- Rear wall of a robot's box-shaped head, which is also the lid of its body. The head swings back through 180° about this wall's lower edge.
- Datum: the hinge axis, on the wall's outer face, at mid-width.
- Head sides: 2.7 mm thick, inner faces at ±30 mm, each with one 5.3 mm finger at 19 mm height.
- Head top: underside at 30 mm, with five 5.3 mm fingers at 10.8 mm pitch.
- Body sides: in the same planes as the head's, each with a fixed ring of 8.1 mm radius round the axis. In each ring turns a 10.5 mm disc with a 2.7 × 3 mm slot just above the axis, to be driven by this wall.
- A hand opening the head puts up to 14 N on the two discs together.
- Indoor use; 500 a year.

The discs need something to turn them, and the wall can do that itself: at each lower corner it ends in a tab that fills the disc's slot. No bought hinge is needed. The wall is laser-cut from 2.7 mm MDF, which suits the slot.

The tabs are 3 mm high and stand out 3 mm. With 7 N on each, acting 1.65 mm out, the root sees 7 × 1.65 / 4.05 mm³ = 2.9 MPa.

Above the tabs the wall is only 59.4 mm wide, so it swings between the rings with 0.3 mm a side. From 8.4 mm up, 0.3 mm beyond the rings' radius, it widens to 65.4 mm and covers the edges of the head's sides.

Notches 5.4 mm wide take the fingers: five along the top and one at each side. As the axis lies on the outer face, the opened wall comes to rest flat on the body's back.

The model, in CadQuery:

```python
"""Head rear."""

import cadquery as cq

T = 2.7  # thin MDF, a stock size in Korea; set to each batch of sheet, as the laser's kerf is
BOX_FINGER = 2 * T
RUN_PLAY = 0.3  # between pieces that move past each other, and on the hinge disc's diameter
ROOM = 60
HEAD_H = 30
INNER, OUTER = ROOM / 2, ROOM / 2 + T
LONG_FINGERS = 5
REAR_FINGERS = 1
RING_R = 3 * T
HINGE_TAB_H = 3
ALONG_X, ALONG_Y = 0, 90


def panel(x0, x1, y0, y1):
    return cq.Workplane("XY").box(x1 - x0, y1 - y0, T, centered=False).translate((x0, y0, 0))


def notches(middle, way, count, width):
    """A row of notches or slots that take the fingers."""
    return (
        cq.Workplane("XY", origin=(*middle, 0))
        .transformed(rotate=(0, 0, way))
        .rarray(2 * width, 1, count, 1)
        .rect(width, T)
        .extrude(T)
    )


def both_sides(half_width, y):
    """The middles of the two joint strips just outside half_width."""
    return [(side * (half_width + T / 2), y) for side in (1, -1)]


HEAD_REAR_ROW = (HEAD_H + RING_R) / 2

rear = (
    panel(-OUTER, OUTER, RING_R + RUN_PLAY, HEAD_H + T)
    .union(panel(-INNER + RUN_PLAY, INNER - RUN_PLAY, 0, HEAD_H))  # swings between the rings
    .union(panel(-OUTER, OUTER, 0, HINGE_TAB_H))
    .cut(notches((0, HEAD_H + T / 2), ALONG_X, LONG_FINGERS, BOX_FINGER))
)
for middle in both_sides(INNER, HEAD_REAR_ROW):
    rear = rear.cut(notches(middle, ALONG_Y, REAR_FINGERS, BOX_FINGER))

result = rear
```
